Twenty times a year we need a carrier for the electrical units of a battery vehicle, standing upright behind a side door and fixed to four M6 threads at the corners of a 500 by 400 mm rectangle. It holds thirteen cased units, 4.6 kg in all, each on two M4 screws spaced 164, 214, 70, 90, 90, 58, 44, 59, 84, 120, 120, 110 and 70 mm apart, plus a circuit board on M3 posts at 110 by 90 mm and an earth screw. Motor drivers and charger shed heat into it, cable bundles in 36 mm grommets pass to the battery room behind, where no hand reaches once it is fitted, and it must come out through an opening 636 by 495 mm. A jack just inside, 49 mm in front of the panel, leaves only 553 mm of that width free over the lowest 140 mm.

The panel is a structure and a heat sink at once, so it is a bare plate of 5052 aluminium, laser-cut, then drilled and tapped. The tapping holes, 3.3 mm for M4 and 2.5 mm for M3, are too narrow to laser cleanly in 6 mm plate.

It is 6 mm thick. That spreads the drivers' heat and gives an M4 screw about seven turns of thread. All 27 M4 and four M3 holes are therefore tapped straight into the plate, and nobody has to hold a nut behind it.

At 580 by 480 mm it leaves 40 mm of plate beyond each fixing screw and passes the opening with 15 mm to spare in height. It is 27 mm too wide to come straight out past the jack, so the edge away from the jack is swung out first and the rest drawn after it. The corners are rounded to 8 mm.

Four 36 mm holes, spread between the units, take the grommets, so each bundle goes through near the units it serves. The four fixing holes are 6.6 mm for M6. That leaves a screw only 0.3 mm each way, while posts welded 500 mm apart can stand 1 to 2 mm out, so threads set in the posts beforehand may miss the holes. The posts' designer is therefore asked to leave these four holes out until the frame is welded. The bare panel is then clamped to the posts as a template, the holes are drilled through it at 6.5 mm, and with the panel off again they are opened to 9 mm for M6 rivet nuts. Two changes are still missing from the model: it draws the tapped holes at the threads' full diameter, and lacks the swing past the jack.

The model, in CadQuery:

```python
"""Panel."""

import cadquery as cq

CLEAR = {3: 3.4, 4: 4.5, 5: 5.5, 6: 6.6, 8: 9, 10: 11}
POST_YS = (-270, 230)
PANEL = (580, 480)
PANEL_T = 6
PANEL_SCREW_Y = 200
PANEL_WAYS, PANEL_WAY_D = ((-10, -150), (-88, 125), (96, 125), (-48, -205)), 36
UNITS = {  # at, size
    "Traction controller": ((-165, -150), (150, 110, 48)), "Charger": ((135, -150), (200, 110, 58)),
    "Contactor": ((-205, -25), (56, 50, 60)), "Main fuse": ((-95, -25), (76, 40, 26)),
    "Drive fuses": ((-30, 36), (76, 40, 26)), "Horn": ((190, 205), (44, 44, 30)),
    "Compressor relay": ((10, -25), (30, 30, 40)), "Safety relay": ((100, -20), (45, 80, 80)),
    "Converter": ((200, -20), (70, 58, 32)), "Slide driver": ((-190, 80), (106, 70, 34)),
    "Radio link": ((190, 125), (96, 76, 28)), "Isolator": ((-28, -85), (56, 56, 40))}
DRIVER_PITCH, LUG = 92, (14, 3)
BOARD_INSET = 5
CONTROL_BOARD, CONTROL_BOARD_AT = (120, 100), (4, 125)
EARTH_AT = (225, -72)


def both(v):
    return -v, v


def corners(size, at=(0, 0)):
    return [(at[0] + x, at[1] + y) for x in both(size[0] / 2) for y in both(size[1] / 2)]


PANEL_SCREWS = corners((POST_YS[1] - POST_YS[0], 2 * PANEL_SCREW_Y))


def unit_places(name):
    x, y = UNITS[name][0]
    return [(x, y), (x, y + DRIVER_PITCH)] if name == "Slide driver" else [(x, y)]


def unit_screws(name):
    size = UNITS[name][1]
    return [(x + dx, y) for x, y in unit_places(name) for dx in both(size[0] / 2 + LUG[0] / 2)]


def board_holes(size, at):
    return corners([v - 2 * BOARD_INSET for v in size], at)


UNIT_SCREWS = [p for name in UNITS for p in unit_screws(name)]
CONTROL_POSTS = board_holes(CONTROL_BOARD, CONTROL_BOARD_AT)

panel = (
    cq.Workplane("XY")
    .rect(*PANEL)
    .extrude(-PANEL_T)
    .edges("|Z")
    .fillet(8)
    .faces(">Z")
    .workplane(origin=(0, 0, 0))
    .pushPoints(PANEL_SCREWS)
    .hole(CLEAR[6])  # the posts' holes are drilled through these once the frame is welded
    .pushPoints(PANEL_WAYS)
    .hole(PANEL_WAY_D)
    .pushPoints(UNIT_SCREWS + [EARTH_AT])
    .hole(4)
    .pushPoints(CONTROL_POSTS)
    .hole(3)
)

result = panel
```
